Two of these blades form one rotor of a small drone, turning anticlockwise seen from above. They swing freely, so that they can be folded by hand.

Datum: pivot axis on the rotor's pad; x outward from the shaft, z up.
- The shaft is at x -5, and the second blade's pivot at x -10.
- The pivot is a steel shoulder 2.2 mm across and 3.15 mm high, under a 4.8 mm head.
- Lift per blade: 0.18 N at 7,400 rpm, and about 0.39 N at 11,000 rpm.
- The tip must stay within 65 mm of the shaft.
- It will hit walls and furniture, and shouldn't shatter.
- Users replace it themselves. The drone's other two rotors turn clockwise and take its mirror image, blade B, in the same black and on the same screws.
- 400,000 a year.

The blade meets the air fastest at its tip, so it is twisted: about 20° of pitch at x 14, falling to about 6° at the tip. The chord is widest, about 15 mm, between x 19 and 25, and narrows to 3.7 mm at x 54.3, which makes a rotor 118.6 mm across.

Unfilled PA6 bends and recovers in a crash where a stiffer, filled plastic would sooner crack. Injection moulding gives every blade the same twist and weight. The edges are 0.5 mm thick so that they fill.

Spin loads it more than lift. At about 0.65 g, with its centre 27 mm from the shaft, it pulls with 0.00065 x 0.027 x 1,152² = 23 N at 11,000 rpm. Beside the eye the section is about 6 mm², so the pull is some 4 MPa before bending.

The eye is 6.2 mm across and 3 mm high. Its 2.4 mm bore and 0.15 mm of end play let the blade swing out by itself.

Without a mark, nothing would tell this blade from blade B. A user who swaps them gets a rotor that pushes down instead of lifting, and the drone tips over at take-off. So it has a letter A on its upper face, 3 mm high and raised 0.2 mm, in the middle of the chord at x 14; the manual must say which rotors take it. A mirrored A still reads as an A, so the program keeps the bare blade apart from its letter: blade B's designer must mirror the bare one and give it a B in the same place.

CAD program (CadQuery, mm):

```python
"""Blade A."""

import math
import cadquery as cq

BLADE = [(1.8, 2, 2.3, -2, 0.9, 1.5), (4.5, 3.5, 3.2, -3.6, 0.7, 1.4), (7, 4.8, 3.9, -5.5, 0.5, 1.3), (10, 5.5, 4.5, -6.8, 0.2, 1.2), (14, 5.7, 4.8, -7.8, 0, 1.1),
         (19, 5.8, 4.7, -8.5, -0.1, 1.1), (25, 5.6, 4.3, -8.7, 0.1, 1), (32, 5.1, 3.9, -8.3, 0.6, 1), (39, 4.4, 3.6, -7.4, 1.3, 0.9),
         (46, 3.5, 3.5, -5.8, 2.1, 0.8), (51.5, 2.5, 3.5, -3.6, 2.8, 0.7), (54.3, 1.7, 3.5, -2, 3.1, 0.6)]
BLADE_EDGE = 0.5
BLADE_EYE = 6.2
BLADE_EYE_H = 3
SHOULDER_D = 2.2
LETTER_AT, LETTER_RAISE = (14, -1.05), 0.2  # in the middle of the chord


def evened(rows, count):
    """Rows at even steps, on curves that pass through the given ones and never overshoot them."""
    steps = [math.hypot(b[0] - a[0], 0.4 * max(abs(v - u) for u, v in zip(a[1:], b[1:]))) for a, b in zip(rows, rows[1:])]
    rates = [[(v - u) / h for u, v in zip(a, b)] for a, b, h in zip(rows, rows[1:], steps)]
    slopes = [rates[0], *([2 * p * q / (p + q) if p * q > 0 else 0 for p, q in zip(a, b)] for a, b in zip(rates, rates[1:])), rates[-1]]
    out = []
    for i in range(count):
        s, k = i * sum(steps) / (count - 1), 0
        while k < len(steps) - 1 and s > steps[k]:
            s, k = s - steps[k], k + 1
        t, h = s / steps[k], steps[k]
        out.append([(1 + 2 * t) * (1 - t) ** 2 * a + t * (1 - t) ** 2 * h * p + t * t * (3 - 2 * t) * b + t * t * (t - 1) * h * q
                    for a, b, p, q in zip(rows[k], rows[k + 1], slopes[k], slopes[k + 1])])
    return out


def blade_stations():
    """Along the blade: its leading edge, the middle of its camber line and its trailing edge, and its thickness."""
    return [(cq.Vector(x, y0, z0), cq.Vector(x, (y0 + y1) / 2, (z0 + z1) / 2 + 0.045 * (y0 - y1)), cq.Vector(x, y1, z1), thick)
            for x, y0, z0, y1, z1, thick in evened(BLADE, 24)]


def bare_blade():
    """The blade without its letter, for blade B to mirror."""
    up, sections = cq.Vector(0, 0, 1), []
    for lead, middle, trail, thick in blade_stations():
        upper, lower = [
            (lead + up * (way * BLADE_EDGE / 2),
             middle * 2 - (lead + trail) * 0.5 + up * (way * (thick - BLADE_EDGE / 2)),
             trail + up * (way * BLADE_EDGE / 2))
            for way in (1, -1)
        ]
        sections.append(cq.Wire.assembleEdges([
            cq.Edge.makeBezier(list(upper)),
            cq.Edge.makeLine(upper[-1], lower[-1]),
            cq.Edge.makeBezier(list(lower)),
            cq.Edge.makeLine(lower[0], upper[0]),
        ]))
    eye = cq.Workplane("XY").circle(BLADE_EYE / 2).extrude(BLADE_EYE_H)
    bore = cq.Workplane("XY").circle(SHOULDER_D / 2 + 0.1).extrude(10, both=True)
    return cq.Workplane(obj=cq.Solid.makeLoft(sections)).union(eye).cut(bore)


def make_blade_a():
    """For the rotors that turn anticlockwise, seen from above."""
    blade = bare_blade()
    letter = (
        cq.Workplane("XY")
        .center(*LETTER_AT)  # an A, 3 high
        .polyline([(-1.3, -1.5), (-0.75, -1.5), (-0.5, -0.75), (0.5, -0.75), (0.75, -1.5), (1.3, -1.5), (0.3, 1.5), (-0.3, 1.5)])
        .close()
        .polyline([(-0.35, -0.3), (0.35, -0.3), (0, 0.7)])
        .close()
        .extrude(6)
        .intersect(blade.translate((0, 0, LETTER_RAISE)))  # so that the letter follows the upper face
    )
    return blade.union(letter)


result = make_blade_a()
```
